A stainless wrist hub on a subsea arm tilts on two fixed stainless pins of 30 mm, one from each side, and needs a bearing at each, 24 a year. The hub has a 36 mm H7 seat, 25 mm deep, in each end face, and 2.07 mm separates that face from the painted steel side of the forearm, of which 0.3 mm must stay as play. Each bearing takes up to 7 kN across the pin and 1.3 kN along it, over 120° of slow tilting; it is open to sea water, gets no grease, and should keep the stainless hub from touching the forearm's steel.

No grease and two different metals both point to phenolic laminate. It runs in water, and it insulates, so the large stainless hub doesn't drive corrosion of the forearm's steel through the pins.

The load is easy on it: 7,000 / (30 × 24) = 10 MPa over a 24 mm sleeve, which stops 1 mm short of the seat's floor.

A flange takes the thrust and fills the gap: 2.07 − 0.3 = 1.77 mm. At 48 mm diameter, less the 0.5 mm chamfers at rim and bore, it has about 970 mm² of face, so 1.3 kN is 1.3 MPa. Sleeve and flange are turned in one piece from rod, in one chucking, which keeps them square.

Laminate swells in water and closes up when pressed in. I make the sleeve 36.1 mm for a firm press, and open the bore to 30.25 mm so that it doesn't seize on the pin.

CAD program (CadQuery, mm):

```python
"""Wrist bush."""

import cadquery as cq

T10 = 9.53
LEAD_IN = 0.5
END_PLAY = 0.3  # each side; the flange is faced to suit the forearm as welded
FORE_OUT = 76.1
FORE_IN = FORE_OUT - T10
HUB_HALF = 64.5
WRIST_PIN_D = 30
WRIST_SEAT = 36
WRIST_BUSH = 24


def laminate_sizes(shaft, seat):
    """Bore and outside of a pressed bush of phenolic laminate, whose bore closes by the interference and as it swells in water."""
    return shaft + 0.25, seat + 0.1


def make_wrist_bush():
    flange, (bore, outside) = FORE_IN - HUB_HALF - END_PLAY, laminate_sizes(WRIST_PIN_D, WRIST_SEAT)
    sleeve = cq.Workplane("XY").circle(outside / 2).extrude(-WRIST_BUSH).faces("<Z").edges().chamfer(LEAD_IN)
    return (
        cq.Workplane("XY")
        .circle((WRIST_SEAT + 12) / 2)
        .extrude(flange)
        .edges("%CIRCLE")
        .chamfer(LEAD_IN)
        .union(sleeve)
        .faces(">Z")
        .workplane(origin=(0, 0, 0))
        .hole(bore)
        .edges(cq.selectors.RadiusNthSelector(0))
        .chamfer(LEAD_IN)
    )


result = make_wrist_bush()
```
